Design the housing that holds the spindle's ball bearing on top of a welding positioner's tilting head; 1,000 a year are needed. Taking the upper face of the head's 5 mm deck as zero, the sealed 6006 bearing (30 x 55 x 13 mm) sits at 3.5 to 16.5 mm, a 36 mm spindle collar rises from it to a 64 mm flange whose underside is at 23.5 mm, and a brush holder starts 52 mm from the axis; the deck has a 60.2 mm hole, whose lower 2.5 mm is filled by a worm box's spigot, and four 6.6 mm holes on a 75 mm circle above the box's M6 threads. The bearing takes about 620 N downward (490 N of work, the rest table and chuck) and shares a 49 N m tipping moment with the worm box, under falling weld spatter.

The carrier must centre the bearing over the worm box and keep spatter out of it. I turn it from S235 bar and cut the 60 mm spigot, the 55 mm seat and the circlip groove in one chucking, so they share one axis.

The spigot is 2 mm long, which leaves 0.5 mm to the worm box's spigot in the same hole. Each spigot has 0.2 mm of play there, so the two axes can still lie 0.2 mm apart. The spindle, a close fit in the box's hollow shaft, lines them up: the four screws are tightened with it in place. The 88 mm flange is 12 mm thick and takes the four M6 screws. The neck above it is 64 mm across: the 10 mm screw heads come within 32.5 mm of the axis, so it can hardly be wider.

The bearing goes in from below and rests on a circlip. Its groove, 58 mm in a 55 mm bore, offers 266 mm², so 620 N presses with 2.3 MPa. Above the bearing a lip closes to 37 mm, 0.5 mm clear of the spindle collar all round. A 49 mm relief, 1 mm deep, keeps the lip off the inner ring.

The model, in CadQuery:

```python
"""Bearing carrier. Shares the deck's hole and screws with the worm box; its lip keeps spatter off the bearing.
z = 0 lies 41.5 mm below the deck's upper face, which is CRADLE_TOP"""

import cadquery as cq

CLEAR = {3: 3.4, 4: 4.5, 5: 5.5, 6: 6.6, 8: 9, 10: 11}
MAIN_BEARING = (30, 38, 55, 13)
BORE_CLIP = (48, 58, 2)
CRADLE_TOP = 41.5
CRADLE_T = 5
DECK = CRADLE_TOP - CRADLE_T
DRIVE_SPIGOT = 60
DRIVE_CIRCLE = 75
CARRIER_D = 88
CARRIER_T = 12
NECK_D = 64
NECK_TOP = 62
BEARING_Z = 45
SHOULDER_D = 36
SPIGOT_L = 2
BEARING_TOP = BEARING_Z + MAIN_BEARING[3]


def boss(d, z0, z1):
    return cq.Workplane("XY", origin=(0, 0, z0)).circle(d / 2).extrude(z1 - z0)


SHOULDER_BORE, CLIP_PLAY = 49, 0.1

deck_screws = (
    cq.Workplane("XY", origin=(0, 0, CRADLE_TOP))
    .polarArray(DRIVE_CIRCLE / 2, 45, 360, 4)
    .circle(CLEAR[6] / 2)
    .extrude(NECK_TOP - CRADLE_TOP)
)

carrier = (
    boss(CARRIER_D, CRADLE_TOP, CRADLE_TOP + CARRIER_T)
    .union(boss(NECK_D, CRADLE_TOP, NECK_TOP))
    .union(boss(DRIVE_SPIGOT, CRADLE_TOP - SPIGOT_L, CRADLE_TOP))
    .cut(boss(MAIN_BEARING[2], DECK, BEARING_TOP))  # H7 for bearing 6006
    .faces("<Z")
    .edges(cq.selectors.RadiusNthSelector(0))
    .chamfer(0.5)
    .cut(boss(BORE_CLIP[1], BEARING_Z - BORE_CLIP[2] - CLIP_PLAY, BEARING_Z))
    .cut(boss(SHOULDER_BORE, BEARING_TOP, BEARING_TOP + 1))
    .cut(boss(SHOULDER_D + 1, BEARING_TOP, NECK_TOP))
    .cut(deck_screws)
)

result = carrier
```
